- Wipes dust off a flexible cover band, and keeps the band down in its seat where a moving housing passes over it.
- Distances are from the cylinder's axis, square to the band. The band's outer face is flat, 12 mm wide, at 23.2 mm. The housing's tunnel has its roof at 30.4 mm.
- In the housing's end, a 6.2 mm round hole, 3.1 mm deep along the stroke, is centred at 32.3 mm and opens into the tunnel.
- A steel plate closes the housing's end.
- Just behind this part the band begins to rise, so no more than 3.5 mm of length is free.
- It rubs dry at up to 3 m/s, both ways, for 5,000 km, at 5 to 60 °C.
- 6,000 a year.

Dry rubbing on a polyurethane band calls for acetal, and at this number it is moulded.

The body is a block 12 mm wide, as wide as the band, and 3 mm thick. Its lip lies at 23.2 mm, level with the band's face. Both edges of the lip have a lead-in, 0.8 mm long and 0.5 high, because the band arrives from either side. A land of 1.4 mm stays between them to wipe. The mould parts at a lead-in, so no seam crosses that land, and the gate is on a free side.

It needs no fastener. A 6 mm lobe on its back slides endwise into the housing's hole. The hole's opening into the tunnel is 4.9 mm wide, so the lobe can't drop out, and the end plate keeps it from sliding back. The lobe has 0.1 mm of play a side, and the body 0.2 mm under the roof, so the scraper can settle on the band.

The model, in build123d:

```python
"""Band scraper."""

from build123d import *

SLOT_FACE = 23.2
COVER_W = 12
TUNNEL_U = 30.4
SCRAPER_T, LOBE_U, LOBE_D, LOBE_PLAY = 3, 32.3, 6, 0.2
SCRAPER_LEAD, SCRAPER_RISE = 0.8, 0.5  # a lead-in on each side of the lip's land


def upward(face):
    return face if face.normal_at().Z > 0 else -face


def outline(corners):
    """A face from corners (x, y) or (x, y, radius)."""
    with BuildSketch(mode=Mode.PRIVATE) as sketch:
        with BuildLine():
            Polyline(*[c[:2] for c in corners], close=True)
        make_face()
        for x, y, r in (c for c in corners if len(c) > 2):
            fillet(sketch.vertices().sort_by_distance((x, y, 0))[0], r)
    return upward(sketch.sketch.face())


half = COVER_W / 2
with BuildPart() as scraper:
    with BuildSketch():
        add(outline([(SLOT_FACE, -half), (TUNNEL_U - LOBE_PLAY, -half, 0.8), (TUNNEL_U - LOBE_PLAY, half, 0.8), (SLOT_FACE, half)]))
        with Locations((LOBE_U, 0)):
            Circle(LOBE_D / 2)
    extrude(amount=SCRAPER_T / 2, both=True)
    lip = scraper.faces().sort_by(Axis.X)[0]
    chamfer(lip.edges().filter_by(Axis.Y), SCRAPER_LEAD, SCRAPER_RISE, reference=lip)

result = scraper.part
```
